A servo motor drives a planetary gearbox, and this piece joins their housings in line. Datum: the gearbox's rear face and the common axis; mm.

- Gearbox: 50 pilot, 2 high; four M5 threads on a 60 circle.
- Motor: flange 80 square, its face at 40; 70 spigot, 3 high; four M6 screws on a 90 circle, put in from the motor's side.
- Between them turns a 40 mm clamp hub that reaches to 32. Its screw is at 23, 14 below the axis, and is tightened from the side with a 4 mm key after assembly. The opening must then be shut against dust.
- A base plate lies 40 below the axis.
- Loads: 7.2 N m peak torque, and a 2.9 kg motor hanging from its flange.
- 30 pieces a year.

Two registers have to share one axis, or the clamp hub bends the motor's shaft on every turn. Both are therefore bored from the motor's side in one set-up, in a block of 6061-T6, 80 mm square and 40 mm long.

The 70 mm bore takes the motor's spigot and is 28 mm deep, which gives the hub its room. A 12 mm web remains with the 50 mm bore for the gearbox's pilot. Four 5.5 mm holes in the web take M5 screws. Their 8.5 mm heads just fit between hub and wall: they reach 34.3 mm from the axis, and the bore 35.

The M6 threads lie in the corners, 14 mm deep, with 7 mm of metal to the bore.

A side hole 23 mm from the gearbox's face and 14 mm below the axis admits the key. It is threaded M8, so a set screw closes it. The underside lies 40 mm below the axis, on the base.

The model, in CadQuery:

```python
"""Motor collar."""

import math
import cadquery as cq

MOTOR_X = 190
MOTOR_W = 80
MOTOR_SPIGOT = 70
MOTOR_PCD = 90
COLLAR_L, COLLAR_WEB, COLLAR_EDGE, COLLAR_THREAD = 40, 12, 1, 14
COLLAR_X = MOTOR_X - COLLAR_L
GEAR_PILOT = 50
GEAR_REAR_PCD = 60
CLAMP_X = 173
CLAMP_UP = -14
THREAD = {3: (0.5, 2.5, 3.4), 4: (0.7, 3.3, 4.5), 5: (0.8, 4.2, 5.5), 6: (1, 5, 6.6), 8: (1.25, 6.8, 9)}
CLEAR = {d: sizes[2] for d, sizes in THREAD.items()}
EDGE = 0.5


def polar(radius, degrees, centre=(0, 0)):
    return centre[0] + radius * math.cos(math.radians(degrees)), centre[1] + radius * math.sin(math.radians(degrees))


def circle_of(pcd, count=4, start=45):
    return [polar(pcd / 2, start + 360 * k / count) for k in range(count)]


def drilled_depth(d, thread):
    return thread + 3 * THREAD[d][0]


def tapped_hole(d, thread):
    """A drilled hole with the drill's point."""
    drill = THREAD[d][1]
    depth = drilled_depth(d, thread)
    return (
        cq.Workplane("XZ")
        .polyline([
            (0, 0),
            (d / 2, 0),
            (d / 2, -thread),
            (drill / 2, -thread),
            (drill / 2, -depth),
            (0, -depth - 0.3 * drill),
        ])
        .close()
        .revolve(360, (0, 0), (0, 1))
    )


collar = (
    cq.Workplane("XY")
    .box(MOTOR_W, MOTOR_W, COLLAR_L, centered=(True, True, False))
    .edges("|Z").chamfer(COLLAR_EDGE)
    .faces(">Z").workplane(origin=(0, 0, COLLAR_L))
    .cboreHole(GEAR_PILOT, MOTOR_SPIGOT, COLLAR_L - COLLAR_WEB)
)
collar = collar.faces(">Z").edges("%CIRCLE").chamfer(EDGE)
collar = collar.faces("<Z").edges("%CIRCLE").chamfer(EDGE)

motor_holes = (
    cq.Workplane("XY", origin=(0, 0, COLLAR_L))
    .pushPoints(circle_of(MOTOR_PCD))
    .eachpoint(tapped_hole(6, COLLAR_THREAD).val(), useLocalCoordinates=True)
)
gear_holes = (
    cq.Workplane("XY")
    .pushPoints(circle_of(GEAR_REAR_PCD))
    .circle(CLEAR[5] / 2)
    .extrude(COLLAR_WEB)
)
# for the key of the gearbox's clamp screw; plugged
keyhole = (
    cq.Workplane("YZ", origin=(MOTOR_W / 2, CLAMP_UP, CLAMP_X - COLLAR_X))
    .circle(8 / 2)
    .extrude(-MOTOR_W / 4)
)

result = collar.cut(motor_holes).cut(gear_holes).cut(keyhole)
```
